The arm joins a hand winch's drive shaft to the handle. Measure from the shaft's axis, and outward from the shoulder the arm seats on.

- Shaft end: 12 mm diameter with two flats 9 mm apart, and an M12 lock nut. A 2 mm reinforcing plate, 32 mm long and centred on the shaft, lies on the arm's outer face.
- Handle bolt: M10, parallel to the shaft, at 178 mm.
- The handle's inner end must stand at least 30 mm outward, for the knuckles.
- Clear a bolt end that stands 4 mm outward at 44 mm radius, through the full turn.
- Sweep at most 220 mm.
- Worst load: 220 N across the arm, with the hand centred 56 mm beyond the arm's outer face.
- Outdoors.
- 50,000 a year, at low cost.

A flat bar with one offset does this without machining. I use 5 mm S355, 27 mm wide, pierced, cropped and bent in a die, then zinc plated.

The hand bends the arm edgewise and also twists it, because it pushes 91 mm outboard of the inner leg. At the foot of the offset that is 20 N m of twist, about 100 MPa in shear, and 57 MPa in bending. The bending is well under the 355 MPa yield. In shear the steel yields at about 205 MPa, so the twist governs, with a margin of two.

The offset is 32 mm, which puts the outer face 37 mm out. It rises at 45 degrees from 21 mm, so it is already well clear of the bolt end at 44 mm. The bend, of 8 mm inside radius, starts 16.7 mm from the axis, just past the plate's end at 16 mm, and stays away from the shaft hole. That hole follows the shaft's flats with 0.2 mm of play. The handle's hole is 10.2 mm, and the rounded end stops at 197 mm.

The model, in OpenSCAD:

```openscad
/* Crank arm. z = 0 is the middle of the inner leg's thickness, 2.5 mm outward from the shoulder. */

$fn = 96;

flats_af = 9;
shaft_m = 12;
arm_w = 27;
arm_t = 5;
arm_bend_r = 8;
arm_root = -17;
arm_knee = 21;
arm_offset = 32;
arm_bend = 45;
arm_elbow = arm_knee + arm_offset / tan(arm_bend);
crank_r = 178;
arm_end = 197;
arm_end_r = 20;
arm_hole = 10.2;
corner_r = 2.5;

function arc(centre, r, from, to, steps = 16) = [
    for (i = [0:steps])
        let (a = from + (to - from) * i / steps)
            centre + r * [cos(a), sin(a)]
];

// The bent sheet about its centre line, with this inside radius.
module bent_arm() {
    h = arm_t / 2;
    mid_r = arm_bend_r + h;
    outer_r = arm_bend_r + arm_t;
    setback = mid_r * tan(arm_bend / 2);
    knee = [arm_knee - setback, mid_r];
    elbow = [arm_elbow + setback, arm_offset - mid_r];

    rotate([90, 0, 0])
        linear_extrude(2 * arm_w, center = true)
            polygon(concat(
                [[arm_root - 1, -h]],
                arc(knee, outer_r, -90, arm_bend - 90),
                arc(elbow, arm_bend_r, 90 + arm_bend, 90),
                [[arm_end + 1, arm_offset - h], [arm_end + 1, arm_offset + h]],
                arc(elbow, outer_r, 90, 90 + arm_bend),
                arc(knee, arm_bend_r, arm_bend - 90, -90),
                [[arm_root - 1, h]]
            ));
}

module double_d(d, af) {
    intersection() {
        circle(d = d);
        square([2 * d, af], center = true);
    }
}

module crank_hole() {
    double_d(shaft_m + 0.2, flats_af + 0.2);
}

module arm_blank() {
    intersection() {
        translate([arm_root, -arm_w / 2])
            square([arm_end - arm_root + 1, arm_w]);
        hull()
            for (x = [arm_root, arm_end - arm_end_r])
                translate([x, 0])
                    circle(r = arm_end_r, $fn = 192);
    }
}

// The crank arm from above.
module arm_outline() {
    linear_extrude(4 * arm_offset, center = true)
        difference() {
            offset(r = corner_r) offset(delta = -corner_r) arm_blank();
            crank_hole();
            translate([crank_r, 0]) circle(d = arm_hole);
        }
}

intersection() {
    bent_arm();
    arm_outline();
}
```
